Design the hand screw that holds and seals a 3.2 mm plastic tube where it enters a solvent bottle's PTFE cap; backed off, it must let the tube slide through in one length. Below the cap's top face the port has a 1/4-28 UNF thread 10.5 mm deep, then a 5.5 mm bore to 12 mm, then a 60 degree cone that narrows from 4.8 to 3.35 mm. Above the face there is room 3.8 mm round the port's axis and 8.5 mm high. Fingers tighten it with about 0.05 N m, the bottle works within 0.1 bar of room pressure, and acetonitrile and methanol reach the lower end. We need 20,000 a year.

One piece that is both screw and ferrule leaves nothing loose to lose. PFA resists the solvents and, unlike PTFE, can be injection moulded.

The nose does the work. Its tip is 3.75 mm across over a 3.25 mm bore, a wall of 0.25 mm, and it has the seat's own 60 degree cone. Behind 4.2 mm across the nose is slimmer than the seat, so only the thin tip touches. A quarter turn past contact advances it 0.23 mm, enough to close it by up to 0.13 mm a side against 0.025 mm of play.

The head starts 1.8 mm above the cap and never lands, so the cone is the only stop. Six shallow scoops in the 7 mm head give fingers a grip. The bore widens upward with the mould's draft and ends in a 4.4 mm mouth that guides the tube in. A 0.5 mm relief ends the thread below the head.

The part in FreeCAD (millimetres):

```python
"""Tube fitting."""

from math import radians, tan
import FreeCAD as App
import Part
from FreeCAD import Vector

DRAFT = 0.6
SLOPE = tan(radians(DRAFT))
UNF_D = 6.35
ENGAGED_L = 7.5  # full thread of the fitting in its port
PORT_THREAD_DEPTH = ENGAGED_L + 3  # with the tap's lead and the last quarter turn
PORT_DEPTH = PORT_THREAD_DEPTH + 1.5
SEAT_D, SEAT_ANGLE = 4.8, 60
SEAT_SLOPE = tan(radians(SEAT_ANGLE / 2))
HEAD_D, HEAD_Z, HEAD_TOP, HEAD_CHAMFER = 7, 1.8, 7.8, 0.5
HEAD_FOOT_Z = 2.4  # where the underside runs out at the corners
GRIPS, GRIP_R, GRIP_DEPTH = 6, 5, 0.4
MOUTH_D, MOUTH_DEPTH = 4.4, 1.2
RELIEF_D, RELIEF_W = 5.5, 0.5
THREAD_CHAMFER = 0.5
NOSE_BORE = 3.25  # slides on a 3.2 (1/8 inch) tube
NOSE_D, NOSE_TIP_D = 4.2, 3.75  # only the thin tip meets the seat, which closes it on the tube
SPIGOT_D, NOSE_TAPER_L = 5.1, 1.5  # behind the tip the nose is slimmer than the seat
NOSE_Z = -PORT_DEPTH - (SEAT_D - NOSE_D) / 2 / SEAT_SLOPE
NOSE_TIP_Z = -PORT_DEPTH - (SEAT_D - NOSE_TIP_D) / 2 / SEAT_SLOPE

bore_r, thread_r, relief_r, head_r = NOSE_BORE / 2, UNF_D / 2, RELIEF_D / 2, HEAD_D / 2
head_h, relief_z = HEAD_TOP - HEAD_Z, HEAD_Z - RELIEF_W
top_r, mouth_z = head_r - head_h * SLOPE, HEAD_TOP - MOUTH_DEPTH

profile = [(bore_r, NOSE_TIP_Z), (NOSE_TIP_D / 2, NOSE_TIP_Z), (NOSE_D / 2, NOSE_Z), (SPIGOT_D / 2, NOSE_Z + NOSE_TAPER_L),
           (thread_r - THREAD_CHAMFER, -ENGAGED_L - THREAD_CHAMFER), (thread_r, -ENGAGED_L),
           (thread_r, relief_z - THREAD_CHAMFER), (relief_r, relief_z), (relief_r, HEAD_Z),
           (head_r, HEAD_FOOT_Z), (top_r, HEAD_TOP - HEAD_CHAMFER), (top_r - HEAD_CHAMFER, HEAD_TOP),
           (MOUTH_D / 2, HEAD_TOP), (bore_r + (mouth_z - NOSE_TIP_Z) * SLOPE, mouth_z)]
points = [Vector(r, 0, z) for r, z in profile]
fitting = Part.Face(Part.makePolygon(points + points[:1])).revolve(Vector(0, 0, 0), Vector(0, 0, 1), 360)

grip = Part.makeCone(GRIP_R, GRIP_R + head_h * SLOPE, head_h, Vector(head_r - GRIP_DEPTH + GRIP_R, 0, HEAD_Z))
for i in range(GRIPS):
    fitting = fitting.cut(grip.rotated(Vector(0, 0, 0), Vector(0, 0, 1), i * 360 / GRIPS))

result = fitting
Part.show(result)
```
